- Makes a thermostat's contacts snap over instead of parting slowly. It stands squeezed between two knife edges and pushes them apart.
- Force when fitted: 10 to 11 N. Below about 8 N the snap is expected to be lost; this is an estimate to be tested.
- Datum: the first knife edge, on the anchor leaf. The second, on the bimetal blade, lies 4.5 mm further out and 0.5 mm further back. The edges face each other and are 2 mm long.
- The spring must rock on both edges and not slip off sideways or forward.
- It reaches rearward through windows 6.4 mm wide in the blade and in a brass arm. The arm's rear face is 1.8 mm behind the datum.
- Behind the arm there is room for 16 mm from the datum, and 7 mm toward the stack.
- It is fitted by squeezing it until both edges drop in.
- Air 0 to 60 °C, unattended for years.
- 20,000 a year.

A force of 10.5 N between edges only 4.5 mm apart needs a long, soft spring in a small space. A horseshoe puts its length behind the leaves, where there is room. I stamp it from hard 301 stainless strip, 0.4 mm thick, and wrap it so that its outside radius is 5.1 mm when fitted. Fitting squeezes it by 2.3 mm. The model shows it fitted, with the front corners of its seats 4.5 mm apart. It must be made with them 4.5 + 2.3 = 6.8 mm apart; made as drawn, it would not press on the edges at all.

The loop is 8 mm wide, because its far side carries the highest stress. The lever from the knife edges is 11.7 mm, so 10.5 x 11.7 / (8 x 0.4² / 6) = 576 MPa, which hard spring strip bears. The legs narrow to 4.4 mm, which leaves 1 mm each side in the blade's window.

Each leg has an embossed seat 0.4 mm deep, with a floor 2.4 mm long for the 2 mm edge. The legs lean 22° toward each other. This turns the seat's front corner into a V that faces the edge and holds it. The legs run 1.2 mm past the knife edges.

The model, in OpenSCAD:

```openscad
// Toggle spring. A horseshoe, squeezed by 2.3 mm to 10.5 N. Its legs lean, so the
// front corner of each embossed seat is a V that faces its knife edge.
// Drawn as fitted; free, these corners stand 6.8 mm apart. The origin is the centre
// of the loop, and the legs point to +Z. The first knife edge, the datum, lies at
// x = -2.26, z = 6.85, and the second at x = 2.26, z = 6.85. In the thermostat the
// spring is tilted by 6.3 degrees, as the second edge lies further back

$fn = 96;
eps = 0.01;

ANCHOR_T = 0.6;
BLADE_T = 0.4;
SEAT_L = 2.4;
SEAT_W = 0.8;
SEAT_DEPTH = 0.4;
U_ANCHOR = 23;
U_SEAT = 27.5;
TOGGLE_T = 0.4;
TOGGLE_W = 8;
TOGGLE_NECK = 4.4;
TOGGLE_ARM = 5.5;
TOGGLE_TIP = 1.2;
TOGGLE_LEAN = 22;
KNIFE_STEP = (ANCHOR_T + BLADE_T) / 2;
TOGGLE_SPAN = norm([U_SEAT - U_ANCHOR, KNIFE_STEP]);
TOGGLE_R = (TOGGLE_SPAN / 2 + TOGGLE_ARM * sin(TOGGLE_LEAN)) / cos(TOGGLE_LEAN) + SEAT_DEPTH;

NECK_X = TOGGLE_ARM - 2;
NECK_FILLET = 1;
TIP_FILLET = 0.4;

// The flanks run on past the root, where the square trims them to the full width
module leg_outline() {
    run = 2;
    root = TOGGLE_W / 2 + run * (TOGGLE_W - TOGGLE_NECK) / 2 / NECK_X;
    neck = TOGGLE_NECK / 2;
    tip = TOGGLE_ARM + TOGGLE_TIP;
    intersection() {
        offset(r = TIP_FILLET) offset(delta = -TIP_FILLET)
            offset(r = -NECK_FILLET) offset(delta = NECK_FILLET)
                polygon([
                    [-run, -root], [NECK_X, -neck], [tip, -neck],
                    [tip, neck], [NECK_X, neck], [-run, root]
                ]);
        translate([-eps, -TOGGLE_W / 2])
            square([tip + 1, TOGGLE_W]);
    }
}

// Frustum with 45 degree flanks, sunk by eps below its base
module seat() {
    height = SEAT_DEPTH + eps;
    base = [SEAT_W + 2 * height, SEAT_L + 2 * height];
    translate([TOGGLE_ARM - SEAT_W / 2, 0, -eps])
        linear_extrude(height = height, scale = [SEAT_W / base[0], SEAT_L / base[1]])
            square(base, center = true);
}

module leg() {
    difference() {
        union() {
            linear_extrude(height = TOGGLE_T)
                leg_outline();
            translate([0, 0, TOGGLE_T])
                seat();
        }
        seat();
    }
}

module spring() {
    rotate([90, 0, 0])
        rotate([0, 0, 180 - TOGGLE_LEAN])
            rotate_extrude(angle = 180 + 2 * TOGGLE_LEAN)
                translate([TOGGLE_R - TOGGLE_T, -TOGGLE_W / 2])
                    square([TOGGLE_T, TOGGLE_W]);
    for (a = [0, 180])
        rotate([0, 0, a])
            rotate([0, -90 - TOGGLE_LEAN, 0])
                translate([0, 0, -TOGGLE_R])
                    leg();
}

spring();
```
